A walking robot turns each leg about a vertical axis through two gears. Please design the driving one.

Datum is the face of the servo's horn, which looks down; heights count downward from it. The horn is 22 mm across, 5 mm thick, and has M2 threads on a 16 mm circle. Its centre screw must stay reachable.

The driven gear has 22 teeth of module 1.5, 20 degrees, thinned by 0.1 mm. Its axis is 33 mm away and its teeth lie from 1.5 to 8.5 mm down. The ratio is 1:1. The servo can shift 0.2 mm to set the mesh. The leg's yoke sweeps past at 8.5 mm down, and a flange on the driven shaft comes within 20 mm of your axis.

The servo stalls at 2.5 N m and runs at up to 55 rpm, over 45 degrees each way. The gears are greased and work indoors. Mass counts. We need 40 a year.

Ratio and centre distance fix 22 teeth of module 1.5, on a 33 mm pitch circle. The 36 mm tip circle stays 2 mm off the flange.

I make the gear 7 mm thick. It meshes over 5.5 mm and stays 1.5 mm above the yoke. At stall the teeth carry 2.5 N m / 16.5 mm = 152 N. Lewis bending is 152 / (5.5 x 1.5 x 0.33) = 56 MPa, which 7075-T6 bears easily. In steel the gear would weigh about 42 g instead of 15 g. Hard anodising gives the soft flanks a wearing skin.

The blank is turned, counterbored and then hobbed with a standard cutter. Four 2.2 mm holes fit their M2 screws closely, because these also centre the gear. Counterbores 1.5 mm deep leave the 2 mm heads 0.5 mm proud, still 1 mm off the yoke. An 8 mm bore gives access to the horn's centre screw.

The model, in CadQuery:

```python
"""Yaw pinion. z = 0 lies on the servo's horn."""

import math
import cadquery as cq

CLOSE = {2: 2.2, 2.5: 2.7}  # where the screws also centre the piece

SMALL_CIRCLE = 16  # the horn's bolt circle
GEAR_MODULE, GEAR_TEETH, GEAR_T, GEAR_BACKLASH = 1.5, 22, 7, 0.1
PINION_SINK, PINION_HEAD, PINION_BORE = 1.5, 4.2, 8  # counterbores for M2 heads


def bolt_circle(d, count=4):
    return [(d / 2 * math.cos(a), d / 2 * math.sin(a)) for a in (math.radians(45 + 360 * k / count) for k in range(count))]


def gear_outline():
    """20 degree involute teeth, one of them centred on +x."""
    pitch, angle = GEAR_MODULE * GEAR_TEETH / 2, math.radians(20)
    base, tip, root = pitch * math.cos(angle), pitch + GEAR_MODULE, pitch - 1.25 * GEAR_MODULE
    involute = lambda a: math.tan(a) - a
    half = lambda r: (math.pi * GEAR_MODULE / 2 - GEAR_BACKLASH) / (2 * pitch) + involute(angle) - involute(math.acos(min(base / r, 1)))
    at = lambda r, a: (r * math.cos(a), r * math.sin(a))
    step = 2 * math.pi / GEAR_TEETH
    outline = cq.Workplane("XY").moveTo(*at(root, -half(base)))
    for k in range(GEAR_TEETH):
        a = k * step
        outline = (
            outline
            .lineTo(*at(base, a - half(base)))
            .threePointArc(at(pitch, a - half(pitch)), at(tip, a - half(tip)))
            .threePointArc(at(tip, a), at(tip, a + half(tip)))
            .threePointArc(at(pitch, a + half(pitch)), at(base, a + half(base)))
            .lineTo(*at(root, a + half(base)))
            .threePointArc(at(root, a + step / 2), at(root, a + step - half(base)))
        )
    return outline.close()


result = (
    gear_outline()
    .extrude(GEAR_T)
    .faces(">Z")
    .workplane(origin=(0, 0, GEAR_T))
    .hole(PINION_BORE)
    .pushPoints(bolt_circle(SMALL_CIRCLE))
    .cboreHole(CLOSE[2], PINION_HEAD, PINION_SINK)
)
```
